An indoor driverless truck has its operating buttons on the back of its cabinet, above a rubber bumper. When the bumper is fully squeezed, nothing rigid may stand more than 20 mm behind the cabinet's rear face.

Design the panel that carries them, 60 a year.
- Seven devices for 22.3 mm holes: two stop buttons with 40 mm heads, a key switch, two push buttons, a lamp and a buzzer.
- The tallest heads stand 39 mm off their mounting face. Collars are 29 mm across; nuts behind are 27 across flats.
- The two stop buttons must be reachable from either side of the truck.
- The cabinet's rear wall is 1.5 mm steel, 400 wide. From the row's centre line it is free for 28 mm down and 40 mm up.
- The wall may be cut open; there is ample depth behind it.
- A stop button is struck with the palm.

The heads are 39 high and only 20 may project, so the mounting face must lie at least 19 inside the cabinet. I put it 22 in, which leaves 17 standing out.

That makes a shallow pan behind an opening in the wall: 2 mm DC01, laser-cut, with four sides folded out to meet the wall's inner face, where they are welded. Two millimetres is stiffer under a struck button than the cabinet's own 1.5. The corners are left open by small notches, so the bends don't collide.

Seven holes stand in one row at 44 pitch, with the stop buttons at the ends. A 40 mm head and the next 29 mm collar then have 9.5 between them. The pan is 320 x 48 inside, 4 mm more than a stop button's head above and below it. Outside it is 52 high, or 26 to each side of the row, and so stays within the 28 free below.

The part in CadQuery (millimetres):

```python
"""Button panel."""

import cadquery as cq

SKIN = 1.5
THIN = 2
PANEL_HOLE = 22.3
PAN_DEEP, PAN_H = 22, 48  # the buttons stand in a sunk panel, so that nothing rigid lies within the rear bumper's travel
BUTTON_PITCH = 44
BUTTON_PANEL = 320
BUTTONS = {name: (k - 3) * BUTTON_PITCH for k, name in enumerate(("right stop", "key", "reset", "release", "lamp", "buzzer", "left stop"))}


def rounded_block(plane, start, end, span, length, radius):
    """A block from x = start to x = end, extruded both ways from plane, with its two long edges at end rounded."""
    along = {"XY": "|Z", "XZ": "|Y"}[plane]
    return (
        cq.Workplane(plane)
        .center((start + end) / 2, 0)
        .rect(end - start, span)
        .extrude(length / 2, both=True)
        .edges(f"{along} and >X")
        .fillet(radius)
    )


def folded(plane, rim_x, span, length):
    """A sheet folded to a channel that is open toward -x; span is its inside width, THIN the inside radius."""
    outside = rounded_block(plane, rim_x, THIN, span + 2 * THIN, length, 2 * THIN)
    inside = rounded_block(plane, rim_x, 0, span, length, THIN)
    return outside.cut(inside)


def sunk_panel(width, wall, holes):
    """A folded pan behind an opening in a wall of this thickness. Its face looks toward -x from the origin; holes are the y of its 22 mm devices."""
    rim_x = wall - PAN_DEEP
    pan = folded("XY", rim_x, width, PAN_H - 2 * THIN).union(
        folded("XZ", rim_x, PAN_H, width - 2 * THIN)
    )
    drills = (
        cq.Workplane("YZ")
        .pushPoints([(y, 0) for y in holes])
        .circle(PANEL_HOLE / 2)
        .extrude(THIN)
    )
    return pan.cut(drills)


result = sunk_panel(BUTTON_PANEL, SKIN, BUTTONS.values())
```
